A camera sits on a shelf that meets an upright rail at a right angle, and the rail is bolted to a robot's tool face. Alone, that corner would flex and shake the picture. One piece on each side stiffens it.

- Datum: tool face and its axis. The rail is 20 mm thick and runs from 185 mm below the axis to 95 mm above. The shelf, 16 mm thick, lies on its upper end.
- M6 threads in the rail's edge, 10 mm ahead of the face, at −170, −40 and 60 mm.
- M6 threads in the shelf's edge, 103 mm above the axis, at 50 and 135 mm ahead.
- Camera: 8 kg, centre 177 mm ahead and 253 mm above. Allow twice its weight in fast moves.
- Camera parts overhang the shelf from 130 mm above the axis.
- Light, indoors, handled daily; 1,000 a year.

A plate in the plane of the bending is the stiffest way to close a corner. The brace is a flat web across rail and shelf, milled from 6.35 mm 6061-T6 and anodised.

The upper part is a broad triangle that reaches 158 mm along the shelf. Twice the camera's weight at 167 mm from the rail's middle makes about 26 N m, or 13 N m a brace. Over the 85 mm between the shelf screws that is some 155 N, little for M6, so the plate serves stiffness and not strength.

Below, it narrows to a strip that follows the rail to its lowest thread, where it is 20 mm wide, as the rail is thick. A hollow of 60 mm radius joins the two, with no sharp corner where the section changes. A rounded triangular window takes weight from the middle of the web.

The top edge is level with the shelf at 111 mm and so stays below the overhanging camera parts. The plate is flat and its holes are plain, so one piece fits left and right. The cutter leaves sharp edges, and hands meet them daily, so they are broken by 0.3 mm all round, on both faces, before the plate is anodised. The model leaves out so small a break.

The model, in build123d:

```python
"""Brace."""

import math
from build123d import *

CLEARANCE = {3: 3.4, 4: 4.5, 5: 5.5, 6: 6.6, 8: 9, 10: 11, 16: 18}
RAIL_T = 20
RAIL_Z = (-185, 95)
SHELF_T = 16
BRACE_T = 6.35
Z = Vector(0, 0, 1)


def place(at, up, x_dir=None):
    return Plane(Vector(at), x_dir=x_dir, z_dir=up).location


def band(circles, inset=0.0):
    """The arcs (start, middle, end, radius) of a taut band that runs anticlockwise round circles; a negative radius is a hollow."""
    circles = [(x, y, r - inset) for x, y, r in circles]
    ways = [math.atan2(b[1] - a[1], b[0] - a[0]) - math.acos((a[2] - b[2]) / math.dist(a[:2], b[:2])) for a, b in zip(circles, circles[1:] + circles[:1])]
    arcs = []
    for (x, y, r), start, end in zip(circles, ways[-1:] + ways, ways):
        turn = (end - start) % math.tau if r > 0 else -((start - end) % math.tau)
        arcs.append((*((x + r * math.cos(start + f * turn), y + r * math.sin(start + f * turn)) for f in (0, 0.5, 1)), r))
    return arcs


def outline(circles, plane=Plane.XY, inset=0.0):
    if len(circles) == 1:
        x, y, r = circles[0]
        return Wire.make_circle(r - inset, Plane(plane.from_local_coords((x, y)), plane.x_dir, plane.z_dir))
    arcs = [[plane.from_local_coords(p) for p in arc[:3]] for arc in band(circles, inset)]
    return Wire([e for a, b in zip(arcs, arcs[1:] + arcs[:1]) for e in (Edge.make_three_point_arc(*a), Edge.make_line(a[2], b[0]))])


def grid(xs, ys, centre=(0, 0)):
    return [(centre[0] + x, centre[1] + y) for x in xs for y in ys]


def pilot(cut):
    """Diameter and full depth of a hole's drill, which may go before a tap or a reamer."""
    if cut.kind == "drill":
        return cut.d, cut.depth + 0.5
    if cut.kind == "tap":
        return round(cut.d - cut.pitch + 0.01, 1), cut.reach or cut.depth + 2.5 * cut.pitch
    return round(cut.d) - (0.2 if cut.d <= 13 else 0.5), cut.depth + 2


def machine(cuts):
    for cut in cuts.values():
        if cut.rim:
            rim = outline(cut.rim, cut.at)
            area = Face(outline(cut.rim, cut.at, -10), [rim]) if cut.kind == "rebate" else Face(rim)
            extrude(area, cut.depth + 1, dir=cut.up, mode=Mode.SUBTRACT, clean=False)
            continue
        r = cut.d / 2
        profile = [(0, 0), *([(r + cut.lead, 0), (r, -cut.lead)] if cut.lead else [(r, 0)]), (r, -cut.depth), (0, -cut.depth)]
        if cut.sink:
            profile[:1] = [(0, cut.sink[1]), (cut.sink[0] / 2, cut.sink[1]), (cut.sink[0] / 2, 0)]
        if cut.blind:
            d, depth = pilot(cut)
            profile[-1:] = [(d / 2, -cut.depth), (d / 2, -depth), (0, -depth - d / 2 * math.tan(math.radians(31 if cut.reach else 20)))]
        tool = Solid.revolve(Face(Wire.make_polygon([(x, 0, z) for x, z in profile])), 360, Axis.Z)
        add([place(p, cut.up) * tool for p in cut.at], mode=Mode.SUBTRACT, clean=False)


def holes(points, d):
    return [[(x, y, d / 2)] for x, y in points]


BRACE_ON_RAIL = grid([RAIL_T / 2], (-170, -40, 60))
BRACE_ON_SHELF = grid((50, 135), [RAIL_Z[1] + SHELF_T / 2])
thickness = BRACE_T
rim = [(10, -175, 10), (92, -10, -60), (150, 103, 8), (8, 103, 8)]
windows = [[(32, 50, 6), (80, 82, 6), (32, 82, 6)], *holes(BRACE_ON_RAIL + BRACE_ON_SHELF, CLEARANCE[6])]
cuts = {}

# All cut edges are broken by 0.3 on both faces before anodising; it is left out of the solid
with BuildPart() as piece:
    extrude(Face(outline(rim), [outline(w) for w in windows]), thickness, dir=Z)
    machine(cuts)

result = piece.part
```
